One of two crossing blades in hand shears for 1.2 mm steel sheet. 300,000 a year.

Datum: bolt axis; x to the tips, cutting plane z = 0. This blade lies on +z, jaw at +y, tail at -y.
- Turns on an 8.5 mm journal; the bolt head seats at z = 7.3
- Tail pin: 5 mm, at (-52, -12)
- Handle cheeks: 10.4 mm apart, centred on z = 0.9. The front edge of the handle's back, at x = -49.1, must stop the tail after 8.8° of opening
- The mating blade lies as this one turned over about the x axis; the tails must meet when the jaws close 1.8° past the position given here
- Clear a 16.2 mm joint at (-23, 0), which moves 2.6 mm rearward
- At least 38 mm of edge; the sheet must not slide
- Worst loads: 1.6 kN at the tip, 7.7 kN at x = 14, 2.2 kN at the pin
- Wet sites; oiled

The edge must be hard and the body tough, with a deep jaw and a stepped tail. That suits a drop forging in 42CrMo4, tempered to 32 HRC, with edge and inner face induction hardened to 56 HRC. Draft is 5 degrees, and 7 on the raised pads.

The spine rises to about 11 mm just ahead of the throat, where bending is high, and falls to 4.8 mm at the tip. The edge is a convex arc 42.9 mm long, so it crosses its mate at 10.5 to 16 degrees all along. A 75 degree land, 2.5 mm high, does the cutting; its 1 mm serrations hold the sheet. The relief behind it is 62 degrees.

The inner face is ground with a 0.15 mm set, so the blades touch only at the crossing and behind the bolt. The tail's eye is milled 10 mm thick, leaving 0.2 mm at each cheek. Heel and shoulder are milled too, because they set both stops. Holes are 8.6 and 5.2 mm.

The model, in FreeCAD:

```python
"""Blade."""

import FreeCAD as App
import Part
from FreeCAD import Vector
from math import cos, radians, sin, tan

TAIL_X = -52
TAIL_Y = 12
PIVOT_HOLE = 5.2
RIGHT = (TAIL_X, -TAIL_Y)
OFFSET = 0.9  # tails and handle heads stand this far off the cutting plane, so that the noses interleave 0.3 apart
TIP_X, SHOULDER_X = 56.8, -47.5
BOSS_T, TAIL_T, SPINE_T, TIP_T = 7, 9, 11.5, 4.5
EYE_T, EYE_R = 10, 5  # the milled pads on which the handle's cheeks bear
SEAT_Z, SEAT_R = BOSS_T + 0.3, 6.5  # the milled pad under the bolt's head or its nut
HEEL_X, HEEL_Y, EYE_Y = -60, -0.94, -18.3  # the heels meet to stop the closing
STOP_STOCK, STOP_CUTTER = 1.1, 5  # heel and shoulder are milled true to the holes
FORGED_HEEL, FORGED_SHOULDER = HEEL_Y + STOP_STOCK, SHOULDER_X - STOP_STOCK
SHOULDER_CUT = (SHOULDER_X - STOP_CUTTER / 2, EYE_Y - STOP_CUTTER / 2 - 0.2)
EDGE = [(14, -1.9), (35, -1.7), (TIP_X, 0.5)]  # an arc, from throat to tip
BLADE_JAW = [(13, -3.6, 6), (TIP_X + 0.1, -3.6, 2.6), (TIP_X + 0.1, 2.6, 2.6), (36, 7.6, 250), (-12.2, 14.7, 13), (-14.2, -10.8, 9.5)]
BLADE_EYE = [(TAIL_X, -6.8, 2), (-55, FORGED_HEEL, 2), (HEEL_X, FORGED_HEEL, 2), (HEEL_X, EYE_Y, 4), (FORGED_SHOULDER, EYE_Y, 2)]
BLADE_FLANK = [(FORGED_SHOULDER, -24.5, 3), (-16.5, -24.7, 70), (4, -11.6, 20)]
SPINE = [(12, BOSS_T, 8), (20, SPINE_T, 14), (42, 8.4, 60), (TIP_X + 1, TIP_T, 0)]  # seen from the side
CRANK_ANGLE, CRANK_TOP, CRANK_UNDER, CRANK_RUN = 28, -21, -23, 4  # the slanted step that brings the tail into its handle
FACE_END = CRANK_UNDER + 0.5  # where the ground inner face ends
JAW_SET, RIDE = 0.15, 13.3  # the jaw is ground with a set toward its mate, so the blades touch only where the edges cross and on the ride behind the bolt
WIPE = 0.02  # the bolt is drawn up until each tip is sprung back this far, by about 30 N
HOLLOW = (JAW_SET - WIPE) * RIDE / (RIDE + TIP_X)  # what the set leaves between each boss and the cutting plane
RIDE_FALL, JAW_FALL = HOLLOW / (RIDE * cos(radians(CRANK_ANGLE))), (HOLLOW + WIPE) / (TIP_X * cos(radians(CRANK_ANGLE)))  # slopes of the inner face, from the bolt
FORGE_DRAFT, FORGE_R, FACE_STOCK, EYE_STOCK = 5, 1.4, 1.2, 1.1
RELIEF_ANGLE, LAND_ANGLE, LAND_H = 62, 75, 2.5
TOOTH_PITCH, TOOTH_DEPTH = 1, 0.15  # serrations
BOLT_HOLE = 8.6


def slope(angle):
    return tan(radians(angle))


def corner_arc(before, corner, after, radius):
    """The start, middle and end of the arc that rounds a corner."""
    p = Vector(*corner[:2])
    u = (Vector(*before[:2]) - p).normalize()
    v = (Vector(*after[:2]) - p).normalize()
    half = u.getAngle(v) / 2
    reach = radius / tan(half)
    return p + u * reach, p + (u + v).normalize() * (radius / sin(half) - radius), p + v * reach


def rounded(corners, z=0):
    """A closed outline with rounded corners, at height z."""
    following = corners[1:] + corners[:1]
    arcs = [
        [p + Vector(0, 0, z) for p in corner_arc(corners[i - 1], c, following[i], c[2])]
        for i, c in enumerate(corners)
    ]
    edges = []
    last = arcs[-1][2]
    for c, (start, middle, end) in zip(corners, arcs):
        edges.append(Part.makeLine(last, start))
        if c[2]:
            edges.append(Part.Arc(start, middle, end).toShape())
        last = end
    return Part.Wire(edges)


def inset(corners, distance):
    """The corners of a counterclockwise outline, moved inward."""
    moved = []
    for i, (x, y, radius) in enumerate(corners):
        p = Vector(x, y, 0)
        u = (p - Vector(*corners[i - 1][:2])).normalize()
        v = (Vector(*corners[(i + 1) % len(corners)][:2]) - p).normalize()
        k = distance / (1 + u.dot(v))
        turn = 1 if u.cross(v).z > 0 else -1
        moved.append((x - (u.y + v.y) * k, y + (u.x + v.x) * k, radius - turn * distance))
    return moved


def drafted(corners, up, down, angle):
    """A prism on both sides of the parting at z = 0, drafted away from it."""
    sections = [rounded(inset(corners, abs(z) * slope(angle)), z) for z in (-down, 0, up)]
    return Part.makeLoft(sections, True, True)


def both_ways(outline, reach):
    """A prism that reaches equally far above and below a flat outline."""
    face = Part.Face(outline)
    face.translate(Vector(0, 0, -reach))
    return face.extrude(Vector(0, 0, 2 * reach))


def side_prism(outline, reach, angle=0):
    """A prism whose outline is seen from the side, turned about the bolt by an angle."""
    prism = both_ways(outline, reach)
    prism.rotate(Vector(0, 0, 0), Vector(1, 0, 0), 90)
    prism.rotate(Vector(0, 0, 0), Vector(0, 0, 1), angle)
    return prism


def normal_z(face):
    """The z of a face's normal, at its middle."""
    u0, u1, v0, v1 = face.ParameterRange
    return face.normalAt((u0 + u1) / 2, (v0 + v1) / 2).z


def rim(part, way):
    """The edges between a drafted part's walls and its top (1) or underside (-1)."""
    walls = [e for f in part.Faces if abs(normal_z(f)) < 0.2 for e in f.Edges]
    ends = [e for f in part.Faces if way * normal_z(f) > 0.8 for e in f.Edges]
    return [e for e in ends if any(e.isSame(w) for w in walls)]


def serrated_edge():
    """The cutting edge from the throat to just past the tip, a point for each crest and root."""
    arc = Part.Arc(*[Vector(x, y, 0) for x, y in EDGE]).toShape()
    count = round(2 * arc.Length / TOOTH_PITCH)
    points = [p + Vector(0, TOOTH_DEPTH * (k % 2), 0) for k, p in enumerate(arc.discretize(count + 1))]
    return [*points, points[-1] + arc.tangentAt(arc.LastParameter)]


def blade_forging():
    top, under, eye = OFFSET + TAIL_T / 2, OFFSET - TAIL_T / 2, EYE_T / 2 + EYE_STOCK
    inward = LAND_H / slope(LAND_ANGLE) - LAND_H / slope(RELIEF_ANGLE)
    foot = [Vector(x, y + inward, 0) for x, y in EDGE]
    start, middle, end = corner_arc((0, -16), (12.6, foot[0].y), (foot[0].x, foot[0].y), 2.5)
    mouth = Part.Face(Part.Wire([  # the room in front of the edge
        Part.Arc(*foot).toShape(),
        Part.makeLine(foot[2], Vector(60, 0.4, 0)),
        Part.makeLine(Vector(60, 0.4, 0), Vector(60, -16, 0)),
        Part.makeLine(Vector(60, -16, 0), Vector(0, -16, 0)),
        Part.makeLine(Vector(0, -16, 0), start),
        Part.Arc(start, middle, end).toShape(),
        Part.makeLine(end, foot[0]),
    ]))

    forging = drafted(BLADE_JAW + BLADE_EYE + BLADE_FLANK, SPINE_T, TAIL_T / 2 + 0.2, FORGE_DRAFT)
    # the boss, and the spine that rises from it and falls to the tip
    above = [(-70, BOSS_T, 0), *SPINE, (60, 14, 0), (-70, 14, 0)]
    forging = forging.cut(side_prism(rounded(above), 30))
    # the crank, from above and below
    for outline in (
        [(-70, top, 0), (CRANK_TOP - CRANK_RUN, top, 3), (CRANK_TOP, BOSS_T, 3), (-10, BOSS_T, 0), (-10, 12, 0), (-70, 12, 0)],
        [(-70, under, 0), (CRANK_UNDER - CRANK_RUN, under, 2), (CRANK_UNDER, -FACE_STOCK, 2), (60, -FACE_STOCK, 0), (60, -6, 0), (-70, -6, 0)],
    ):
        forging = forging.cut(side_prism(rounded(outline), 50, CRANK_ANGLE)).removeSplitter()
    forging = forging.makeFillet(FORGE_R, rim(forging, 1))
    forging = forging.makeFillet(FACE_STOCK, rim(forging, -1))

    for height, way in ((eye + OFFSET, 1), (eye - OFFSET, -1)):
        pad = Part.makeCone(EYE_R, EYE_R - height * slope(7), height, Vector(*RIGHT, 0), Vector(0, 0, way))
        forging = forging.fuse(pad)
    seat = SEAT_Z + EYE_STOCK
    forging = forging.fuse(Part.makeCone(SEAT_R, SEAT_R - seat * slope(7), seat))

    relief = Vector(0.3, 1 / slope(RELIEF_ANGLE), 1) * 13
    forging = forging.cut(mouth.extrude(relief))  # the relief bevel
    below = Vector(0, 2 * slope(FORGE_DRAFT), -1) * 4
    return forging.cut(mouth.extrude(below))  # draft under it


def ground_blade():
    """The blade, but for the bolt's hole."""
    edge, up_land = serrated_edge(), Vector(0, 1 / slope(LAND_ANGLE), 1)
    outline = [*edge[::-1], Vector(edge[0].x, -5, 0), Vector(edge[-1].x, -5, 0), edge[-1]]
    land = Part.Face(Part.makePolygon([p - up_land for p in outline]))

    inner_face = side_prism(  # the inner face, with its set
        Part.makePolygon([
            Vector(FACE_END, -3, 0),
            Vector(60, -3, 0),
            Vector(60, HOLLOW - 60 * JAW_FALL, 0),
            Vector(0, HOLLOW, 0),
            Vector(FACE_END, HOLLOW + FACE_END * RIDE_FALL, 0),
            Vector(FACE_END, -3, 0),
        ]),
        40,
        CRANK_ANGLE,
    )
    pads = [  # the three pads
        Part.makeCylinder(SEAT_R, 2, Vector(x, y, z - 1))
        for x, y, z in [(0, 0, SEAT_Z + 1), *[(*RIGHT, OFFSET + side * (EYE_T / 2 + 1)) for side in (1, -1)]]
    ]
    # the two stops
    heel = Part.makeBox(20, 3, 20, Vector(HEEL_X - 10, HEEL_Y, -10))
    left, right = Vector(-STOP_CUTTER / 2, 0, 0), Vector(STOP_CUTTER / 2, 0, 0)
    shoulder = both_ways(
        Part.Wire([
            Part.Arc(left, Vector(0, STOP_CUTTER / 2, 0), right).toShape(),
            Part.makeLine(right, Vector(STOP_CUTTER / 2, -8, 0)),
            Part.makeLine(Vector(STOP_CUTTER / 2, -8, 0), Vector(-STOP_CUTTER / 2, -8, 0)),
            Part.makeLine(Vector(-STOP_CUTTER / 2, -8, 0), left),
        ]),
        10,
    )
    shoulder.translate(Vector(*SHOULDER_CUT, 0))
    return (
        blade_forging()
        .cut(inner_face)
        .cut(pads)
        .cut(heel)
        .cut(shoulder)
        .cut(land.extrude(up_land * 8))  # the serrated land that cuts
        .cut(Part.makeCylinder(PIVOT_HOLE / 2, 40, Vector(*RIGHT, -20)))
    )


blade = ground_blade().cut(Part.makeCylinder(BOLT_HOLE / 2, 40, Vector(0, 0, -20)))

result = blade
Part.show(result)
```
